This part is the housing of a ball-screw stage and the outer half of its ball guide. Heights run from the bed, widths from the centreline.

- Four rows of 3 mm balls run at ±17.3, at heights 13.2 and 18.8. They press at 45°, outward and away from height 16, with up to 125 N each.
- The carriage is 34.2 wide, between heights 6.5 and 25.5. Its ball scoops reach ±19.35 between heights 12.9 and 19.1.
- End blocks sit 250 apart. M3 screws: (±22, 17) and (±20.5, 4.5). Their 3 mm dowels at (±12, 3) project 4 and must leave 0.15 each way for alignment.
- Cover profiles rest at height 26. Their 1.4 thick tongues start at ±20.9, reach down to 20.2 and must be held.
- Bed screws: M4, rows 20 apart, pitch 80. Bed claws press at height 3.5, with noses 4 high and 1.5 deep.
- Width at most 55.
- 1,000 a year.

The balls need hard, accurate tracks, while the threads and slits around them should stay tough. An induction-hardening steel such as Cf53 allows both: a drawn U is milled, hardened along the raceways only, then form-ground.

The U is 50 wide and 26 high, with 35 between the walls, so the carriage has 0.4 mm a side. The 6 mm floor passes 0.5 mm under it. M4 heads sink 4 mm into the floor.

Raceways have a radius of 1.56 mm, 0.52 of the ball, and open by 0.3 mm over the last 2 mm to lead balls in. Between them a relief 6.5 high reaches ±19.5, which clears the scoops by 0.15 mm.

Slits 1.6 wide take the profile tongues, and three M2.5 set screws a side hold them. Dowel holes are 3.3 mm; side grooves 4.5 high take the claws. The thinnest web, 1.0 mm, lies between the relief and the upper M3 threads, so hardening must stay out of it.

The part in FreeCAD (millimetres):

```python
"""Frame."""

import math
import FreeCAD as App
import Part
from FreeCAD import Vector

PITCH = {2: 0.4, 2.5: 0.45, 3: 0.5, 4: 0.7}
CLEAR = {2: 2.4, 3: 3.4, 4: 4.5}
EDGE = 0.3
FRAME_L, FRAME_W, FRAME_H = 250, 50, 26
INNER_W, FLOOR = 35, 6
AXIS_Z = 16  # height of the screw and of the guide's middle plane
GROOVE_Z, GROOVE_H, GROOVE_DEEP = 3.5, 4.5, 1.5  # clamping groove over the reference edge
FRAME_BEVEL = 1.2
SLIT_Y, SLIT_W, SLIT_DEEP = 21.7, 1.6, 6  # takes the cover profile's tongue
HOLE_PITCH, BASE_ROWS = 80, 20  # a key passes between ball screw and cover profile, once the sealing strip over the opening is out
BASE_HOLES = [(k * HOLE_PITCH, s * BASE_ROWS / 2) for k in (-1, 0, 1) for s in (-1, 1)]  # for ISO 4762 M4
BASE_SINK_D, BASE_SINK = 8, 4
SIDE_SCREW, SIDE_SCREW_Z, SIDE_SCREW_SHIFT = 2.5, 21.5, 4  # ISO 4026 M2.5 x 2.5
SIDE_SCREWS = [k * HOLE_PITCH + SIDE_SCREW_SHIFT for k in (-1, 0, 1)]
UPPER_SCREW, LOWER_SCREW, DOWEL = (22, 17), (20.5, 4.5), (12, 3)  # y and z in the frame's ends
BLOCK_THREAD = 6.5
DOWEL_DEEP = 4
DOWEL_WAY = 3.3  # in the frame: the dowels hang a block in place, and leave it 0.15 each way to centre itself on the screw
BALL_D = 3
ROW_Y = 17.3
ROW_PITCH = 5.6
RACE_R = 0.52 * BALL_D
RACE_SHIFT = (RACE_R - BALL_D / 2) / math.sqrt(2)  # so that each ball touches the frame's raceway as well as the carriage's; the balls are sorted by size for the preload
FRAME_RUN_IN = [(0, EDGE), (2, 0)]  # leads the balls and the carriage's rubber wipers into the frame
RECESS_Y = 19.5
RECESS_H = 6.5
SIDES = (-1, 1)


def mirrored(half):
    """A whole outline from its right half."""
    return [*half, *[(-u, v) for u, v in reversed(half)]]


def tap_drill_depth(size, depth):
    return depth + 1.5 * PITCH[size] + 0.1


def bore(point, direction, d, depth, lead_in=0):
    """The tools for a blind hole from a point into the part."""
    tools = [Part.makeCylinder(d / 2, depth, point, direction)]
    if lead_in:
        tools.append(Part.makeCone(d / 2 + lead_in, d / 2, lead_in, point, direction))
    return tools


def tapped(point, direction, size, depth, lead_in=0):
    """The tools for a blind tapped hole, with its deeper core hole."""
    return (bore(point, direction, size, depth, lead_in)
            + bore(point, direction, size - PITCH[size], tap_drill_depth(size, depth)))


def raceway_profile(length, run_in):
    """Radius and x along a raceway that is relieved toward both ends."""
    half = [(RACE_R + relief, length / 2 - back) for back, relief in run_in]
    return [(r, -x) for r, x in half] + half[::-1]


def raceway(length, run_in):
    """The room that the form wheel clears, about the x axis."""
    points = [(length / 2, 0), *[(x, r) for r, x in reversed(raceway_profile(length, run_in))], (-length / 2, 0)]
    outline = Part.makePolygon([Vector(x, r, 0) for x, r in points + points[:1]])
    return Part.Face(outline).revolve(Vector(0, 0, 0), Vector(1, 0, 0), 360)


FRAME_RACES = [(0, s * (ROW_Y - RACE_SHIFT), AXIS_Z + t * (ROW_PITCH / 2 - RACE_SHIFT)) for s in SIDES for t in SIDES]

side, groove = FRAME_W / 2, raceway(FRAME_L, FRAME_RUN_IN)
profile = mirrored([
    (side - EDGE, 0), (side, EDGE),
    (side, GROOVE_Z), (side - GROOVE_DEEP, GROOVE_Z),
    (side - GROOVE_DEEP, GROOVE_Z + GROOVE_H), (side, GROOVE_Z + GROOVE_H),
    (side, FRAME_H - FRAME_BEVEL), (side - FRAME_BEVEL, FRAME_H),
    (SLIT_Y + SLIT_W / 2, FRAME_H), (SLIT_Y + SLIT_W / 2, FRAME_H - SLIT_DEEP),
    (SLIT_Y - SLIT_W / 2, FRAME_H - SLIT_DEEP), (SLIT_Y - SLIT_W / 2, FRAME_H),
    (INNER_W / 2 + EDGE, FRAME_H), (INNER_W / 2, FRAME_H - EDGE),
    (INNER_W / 2, AXIS_Z + RECESS_H / 2), (RECESS_Y, AXIS_Z + RECESS_H / 2),
    (RECESS_Y, AXIS_Z - RECESS_H / 2), (INNER_W / 2, AXIS_Z - RECESS_H / 2),
    (INNER_W / 2, FLOOR),
])
outline = Part.makePolygon([Vector(-FRAME_L / 2, y, z) for y, z in profile + profile[:1]])
frame = Part.Face(outline).extrude(Vector(FRAME_L, 0, 0))

for place in FRAME_RACES:
    frame = frame.cut(groove.translated(Vector(*place)))

holes = []
for x, y in BASE_HOLES:
    holes += bore(Vector(x, y, FLOOR), Vector(0, 0, -1), CLEAR[4], FLOOR)
    holes += bore(Vector(x, y, FLOOR), Vector(0, 0, -1), BASE_SINK_D, BASE_SINK)
for e in SIDES:
    for s in SIDES:
        for y, z in (UPPER_SCREW, LOWER_SCREW):
            holes += tapped(Vector(e * FRAME_L / 2, s * y, z), Vector(-e, 0, 0), 3, BLOCK_THREAD)
        holes += bore(Vector(e * FRAME_L / 2, s * DOWEL[0], DOWEL[1]), Vector(-e, 0, 0), DOWEL_WAY, DOWEL_DEEP + 0.5, EDGE)
for s in SIDES:
    for x in SIDE_SCREWS:
        holes += bore(Vector(x, s * side, SIDE_SCREW_Z), Vector(0, -s, 0), SIDE_SCREW, side - SLIT_Y, EDGE)  # tapped through to the slit
for hole in holes:
    frame = frame.cut(hole)

result = frame.removeSplitter()
Part.show(result)
```
